- Seats a 4 kg lithium pack, 230 mm across the cart, 130 mm along it and 95 mm high, on the base plate of an indoor robot cart.
- Datum: centre of the pack; x across, y along.
- The base plate has an opening of 180 (x) by 80 (y) under the pack. The seat must close it and pass the pack's heat to the air below.
- M4 threads in the plate at x ±127, y ±11. A hold-down strap, 40 mm wide and 2 mm thick, shares them.
- Screw heads 10.5 mm across stand on the plate at x ±137, y ±33.
- Room along the cart: 75 mm each way.
- Braking on a ramp pushes the pack along y with about 12 N.
- 100 a year.

Heat and a flat seat point to aluminium sheet: 2 mm 5052-H32, laser-cut and bent. The floor, 210 by 138 mm, overlaps the plate's opening by 15 mm at the ends and 29 mm at the sides, so it shuts it and conducts the pack's heat down.

Two upturned walls, 26 mm high overall, stop the pack along the cart, where braking pushes it. They stand 134 mm apart inside. The 2 mm of play on each side equals the inside bend radius, so the pack's square lower edges sit on the flat floor and not in the bends.

Across the cart, two ears reach to x ±136 with four 4.5 mm holes. The strap's feet lie on them, and the same M4 screws clamp strap and cradle. The ears are 50 mm wide: 5 mm more than the strap on each side, and 4 mm clear of the neighbouring screw heads. Tumbling takes the sharp edges off near the pack and its leads.

The part in CadQuery (millimetres):

```python
"""Battery cradle, drawn a quarter turn from the brief's datum: here x runs along the cart and y across it. The underside is z = 0."""

import cadquery as cq

THIN = 2
BATTERY = (230, 130, 95)
BATTERY_Y = 75
STRAP_W = 40
BATTERY_SCREWS = [(x, BATTERY_Y + y) for x in (-127, 127) for y in (-11, 11)]

CRADLE = (BATTERY[1] + 2 * (THIN + 2), BATTERY[0] - 20, 26)
STRAP_FOOT = BATTERY_SCREWS[-1][0] + 9

# A strip bent in XZ, to an inside radius of one thickness.
inside = (
    cq.Workplane("XY", origin=(0, 0, THIN))
    .box(CRADLE[0] - 2 * THIN, CRADLE[1], CRADLE[2] - THIN, centered=(True, True, False))
    .edges("|Y and <Z")
    .fillet(THIN)
)
cradle = (
    cq.Workplane("XY")
    .box(*CRADLE, centered=(True, True, False))
    .edges("|Y and <Z")
    .fillet(2 * THIN)
    .cut(inside)
)

strap = (
    cq.Workplane("XY")
    .rect(STRAP_W + 10, 2 * STRAP_FOOT)
    .extrude(THIN)
    .edges("|Z")
    .fillet(5)
)

screw_holes = (
    cq.Workplane("XY")
    .pushPoints([(y - BATTERY_Y, x) for x, y in BATTERY_SCREWS])
    .circle(4.5 / 2)
    .extrude(THIN)
)

result = cradle.union(strap).cut(screw_holes)
```
